This visible upright divides the open middle bay of a rustic TV cabinet from its left cupboard. 100 are needed a year, at low cost.

Positions are left of the cabinet's centreline, back from its front face, and up from the ground.
- Rails above and below: faces at heights 82 and 674, mortises 39 wide, 18 deep front to back, 21 long, centred 252.5 left, 35 back.
- Bay face at 224 left; door-side face at 281.
- Two shelf fronts meet the bay face at heights 273 and 483, 35 back; tenons 19.8 high × 17.8 × 20 long.
- An 18 mm partition lies flush with the bay face, its front edge 58 back.
- A door stop on the door side: 3 mm screws reaching 16 mm in, 36 back, heights 148, 378, 608.
- A door catch pivots on the front at 264 left, height 584; its 3.9 mm screw reaches 26 mm in and pulls 380 N.
- Load: 245 N down.
- Router cutter: 8 mm.

Many things meet here, so the aim is to keep their holes apart in one stick of pine, 57 × 70 mm and 592 between shoulders. Down the stick, 245 N is nothing; the catch screw's 380 N is why solid side grain is wanted at the front.

A tenon 20 mm long, 38.8 × 17.8 in section, enters the rail at each end. The two shelf mortises go 21 mm into the bay face and leave 36 mm of wood behind them. Their corners are relieved with the 8 mm cutter for square tenons.

The back corner on the bay side has a rebate 18 mm wide and 12 deep. The partition sits in it flush, so the bay has one smooth wall and the plywood's front edge is hidden.

Stop screws get pilots 2 mm across and 18 deep, at other heights than the mortises. The catch screw's pilot is 2.6 × 29 mm, undersized so that the thread bites.

CAD program (OpenSCAD, mm):

```openscad
/*
Centre stile left.

The origin is the middle of the stick: 252.5 left of the cabinet's centreline, 35 back from its
front face and 378 up from the ground. x runs right, toward the bay; y runs back and z up.
*/

$fn = 96;

HEIGHT = 750;
// wide face, narrow face and depth of the frame's stock
POST = 57;
RAIL = 38;
FRAME = 70;
FOOT = 25;
BAY = 448;
PLY = 18;
// play at the glue faces; room at sawn ends, so that shoulders close
FIT = 0.2;
END_ROOM = 1;
MORTISE = 18;
SHOULDER = 9;
STUB = 20;
// the cutter runs into each corner, so that square tenons seat
RELIEF = 8;
RELIEF_IN = 2.5;
LEAD_IN = 2; // chamfer at the mouth of the case's mortises, under the shoulders
REBATE = 12;
TOP_THICK = 38;
DOOR_PLAY = 1; // behind the flush door, so that the button passes a swollen one
DOOR_THICK = 25;
STOP_WIDE = 20;
STOP_PITCH = 230;
SCREW_PILOT = [2, 18]; // diameter, depth
BUTTON_X = 264;
BUTTON_Z = 584;
BUTTON_PILOT = [2.6, 29]; // diameter, depth
CASE_TOP = HEIGHT - TOP_THICK;
STILE_X = (BAY + POST) / 2;
FRONT_Y = FRAME / 2;
FLOOR_Z = FOOT + POST;
OPENING = CASE_TOP - RAIL - FLOOR_Z;
MID_Z = FLOOR_Z + OPENING / 2;
SHELF_Z = [for (n = [1, 2]) FLOOR_Z + n * (OPENING + RAIL) / 3];
STOP_Y = DOOR_THICK + DOOR_PLAY + STOP_WIDE / 2;
EPS = 0.01; // overlap of cutters with the faces that they open

function row(count, pitch, middle = 0) =
    [for (n = [0 : count - 1]) middle + (n - (count - 1) / 2) * pitch];

STOP_SCREW_Z = row(3, STOP_PITCH);

// A frame member along z with a four-shouldered tenon at each end.
module tenoned(length, deep, face, tenon) {
    cube([face, deep, length], center = true);
    cube([face - 2 * SHOULDER - FIT, MORTISE - FIT, length + 2 * tenon], center = true);
}

// Room for tenons, going in along z.
module mortises(places, face, tenon) {
    wide = face - 2 * SHOULDER;
    corners = [
        for (i = [-1, 1], j = [-1, 1])
            [i * (wide / 2 - RELIEF_IN), j * (MORTISE / 2 - RELIEF_IN)]
    ];

    for (place = places) translate(place) {
        // room
        translate([0, 0, -EPS])
            linear_extrude(tenon + END_ROOM + EPS) {
                square([wide, MORTISE], center = true);
                for (corner = corners) translate(corner) circle(d = RELIEF);
            }

        // mouth
        hull()
            for (corner = corners)
                translate([corner[0], corner[1], -EPS])
                    cylinder(h = RELIEF_IN + EPS, r1 = RELIEF_IN + LEAD_IN + EPS, r2 = LEAD_IN);
    }
}

// A pilot hole of [diameter, depth], going in along z.
module pilot(size) {
    translate([0, 0, -EPS]) cylinder(h = size[1] + EPS, d = size[0]);
}

side = -1;

x = side * POST / 2; // the face toward the door

difference() {
    tenoned(OPENING, FRAME, POST, STUB);

    translate([-x, 0, 0])
        rotate([0, side * 90, 0])
            mortises([for (z = SHELF_Z) [-side * (z - RAIL / 2 - MID_Z), 0]], RAIL, STUB);

    // rebate for the partition
    translate([-x, FRAME / 2, 0])
        cube([2 * PLY, 2 * REBATE, OPENING + 2 * EPS], center = true);

    for (z = STOP_SCREW_Z)
        translate([x, STOP_Y - FRONT_Y, z])
            rotate([0, -side * 90, 0])
                pilot(SCREW_PILOT);

    translate([side * (BUTTON_X - STILE_X), -FRONT_Y, BUTTON_Z - MID_Z])
        rotate([-90, 0, 0])
            pilot(BUTTON_PILOT);
}
```
